Ten status lamps shine out through the round sleeve at a robot's tool end, and each needs a light-passing window.

The sleeve is 90 mm outside and 79 mm inside. Each opening is a round-ended slot through its wall, 7.5 mm long around the sleeve and 4.5 mm high. On the outside the slot starts at the floor of a shallow surround, 0.7 mm below the sleeve's outer surface.

The window should spread the light of a small lamp on a circuit board inside, so that it reads as an even patch. It must not stand into the 79 mm bore, because the sleeve slides over that board, nor out of the surround, where it would be knocked. No load beyond a finger's push. With ten to an arm, we need 1,500 a year.

Translucent resin spreads the light through its own depth, so the window can be a solid plug with no lens or texture. It is a round-ended block of 7.2 × 4.2 mm, which leaves 0.15 mm all round in the slot for glue.

Its length is 4.8 mm: the 5.5 mm wall less the 0.7 mm surround. The outer face then lies at the surround's floor, out of harm's way, and the inner face stops at the bore, clear of the board. Both faces can stay flat, because the sleeve's curve over 7.2 mm is under 0.2 mm.

A finger's push is carried in shear by the glue along the whole plug, so it needs no shoulder. Resin printing makes many such small plugs in one batch, without a mould.

The model, in OpenSCAD:

```openscad
// Lamp window.

$fn = 96;

tool_r = 45;
sleeve_bore = 79;
lamp = [7.5, 4.5];
lamp_surround = [11, 8, 0.7];
sleeve_wall = tool_r - sleeve_bore / 2;

module slot_overall(length, width) {
    hull()
        for (x = [-1, 1] * (length - width) / 2)
            translate([x, 0])
                circle(d = width);
}

translate([0, 0, -sleeve_wall])
    linear_extrude(sleeve_wall - lamp_surround[2])
        slot_overall(lamp[0] - 0.3, lamp[1] - 0.3);
```
